In a module that slides and turns a tool, this rod brings the torque to the front rod, which holds the tool. Measure from the joint between piston and front rod, z = 0, forward positive. The piston fills z = -14.3 to 0 and has a 5.4 mm bore. The front rod has a 5.4 mm bore too, 14.5 mm deep, and a 2 mm cross pin at z = 6. When retracted, a guide with a 5.54 mm square hole spans z = -33.5 to -15.5, and a lip seal behind it ends at -34.7. Both work on the rod over the whole 100 mm stroke. Behind them is a 7.6 mm bore. The torque is 1.66 N m and the inward pull 98 N. Total free rotation in the guide should be about 1 degree. The rod's end must open the seal's lip at assembly, from an opening of 5.1 mm. Annual quantity: 1,500.

The guide's hole fixes the section at 5.5 mm square. With 0.5 mm corner radii it measures 7.4 mm over the corners and passes the 7.6 mm bore. I start from cold-drawn 303 bar, grind the flats and plate them with 10 µm of nickel, because both guide and seal run there.

At full stroke the seal needs the square as far back as z = -134.7. The tail ends at -137.9, which leaves 3.2 mm.

At the front, the square becomes a round stud of 5.37 mm that passes through the piston and 14 mm into the front rod. Torsion is about 85 MPa over the section at the pin's cross hole. The bond carries 1,660/(2π × 2.7² × 14) = 2.6 MPa. The square runs out at 45 degrees, 0.2 mm clear of the piston, so the pin alone sets the depth.

The tail's end has a 0.4 mm chamfer for the seal and an M3 thread, 9 mm deep.

The part in CadQuery (millimetres):

```python
"""Square rod, drawn from its tail forward: z = 0 here is the brief's z = -137.9.

The X_ stations count from another face of the module; X_ROD is the brief's z = 0.
"""

from math import radians, tan
import cadquery as cq

DRILL_POINT = 140
PITCH = {2: 0.4, 3: 0.5, 4: 0.7, 5: 0.8, 8: 1, 22: 1.5}
PLATING = 0.01  # hard electroless nickel on shaft and rods; seats, bores and threads are masked
RING_L = 8.5
REAR_L = 11.5
FRONT_L = 11
ADAPTER_L = 11
X_FRONT = RING_L + REAR_L
X_ADAPTER = X_FRONT + FRONT_L
X_BARREL = X_ADAPTER + ADAPTER_L
X_TAIL = -88
SPIGOT_REAR = 3.8
RING_MAGNET_T = 2.5
WASHER_T = 0.5
WASHER_PLAY = 0.1
WASHER_SEAT_L = WASHER_T + WASHER_PLAY
PISTON_BODY_L = 11.2
PISTON_BOSS_L = RING_MAGNET_T + WASHER_SEAT_L
PISTON_L = PISTON_BOSS_L + PISTON_BODY_L
X_CUSHION = X_BARREL - SPIGOT_REAR
X_PISTON = X_CUSHION + WASHER_T - PISTON_BOSS_L
X_ROD = X_PISTON + PISTON_L
ROD_D = 10
END_THREAD = 9  # M3 in the tail, which at full stroke lies 24.5 deep in the 7.6 bore: screw on nothing wider than the square
SQUARE, SQUARE_CORNER, TAIL_LEAD = 5.5, 0.5, 0.4  # the chamfer opens the square seal's lip
BARE_SQUARE = SQUARE - 2 * PLATING
STUD_D, STUD_PLAY, STUD_SEAT = 5.4, 0.03, 14  # the square rod's round end, bonded in piston and rod
RUN_OUT, STUD_FREE = 1.2, 0.2  # it runs out at 45 degrees, clear of the piston, so that only the pin sets its depth
CROSS_PIN_D = 2
CROSS_PIN_AT = 6


def turned(profile):
    """Revolves what lies between a profile of (diameter, z) corners and the z axis."""
    points = [(d / 2, z) for d, z in profile]
    return cq.Workplane("XZ").polyline(points).close().revolve(360, (0, 0, 0), (0, 1, 0))


def drill_depth(d, thread):
    return thread + 2.5 * PITCH[d]


def tapped(d, z, thread):
    """A blind tapped hole from the face at z; the sign of thread is its way."""
    way = 1 if thread > 0 else -1
    core = d - PITCH[d]
    floor = z + way * drill_depth(d, abs(thread))
    tip = floor + way * core / 2 / tan(radians(DRILL_POINT / 2))
    return turned([(0, z), (d, z), (d, z + thread), (core, z + thread), (core, floor), (0, tip)])


STUD_ROOT, STUD_PIN, STUD_END = X_PISTON - STUD_FREE - X_TAIL, X_ROD + CROSS_PIN_AT - X_TAIL, X_ROD + STUD_SEAT - X_TAIL
STUD_FIT = STUD_D - STUD_PLAY
STUD_LEAD = 0.6
SQUARE_OUT = [
    (0, 0),
    (STUD_FIT + 2 * RUN_OUT, 0),
    (STUD_FIT + 2 * RUN_OUT, STUD_ROOT - RUN_OUT),
    (STUD_FIT, STUD_ROOT),
    (STUD_FIT, STUD_END - STUD_LEAD),
    (STUD_FIT - 2 * STUD_LEAD, STUD_END),
    (0, STUD_END),
]

cross_pin = cq.Workplane("YZ", origin=(0, 0, STUD_PIN)).circle(CROSS_PIN_D / 2).extrude(ROD_D, both=True)

result = (
    cq.Workplane("XY")
    .rect(BARE_SQUARE, BARE_SQUARE)
    .extrude(STUD_END)
    .edges("|Z")
    .fillet(SQUARE_CORNER)
    .faces("<Z")
    .edges()
    .chamfer(TAIL_LEAD)
    .intersect(turned(SQUARE_OUT))
    .cut(tapped(3, 0, END_THREAD))
    .cut(cross_pin)
)
```
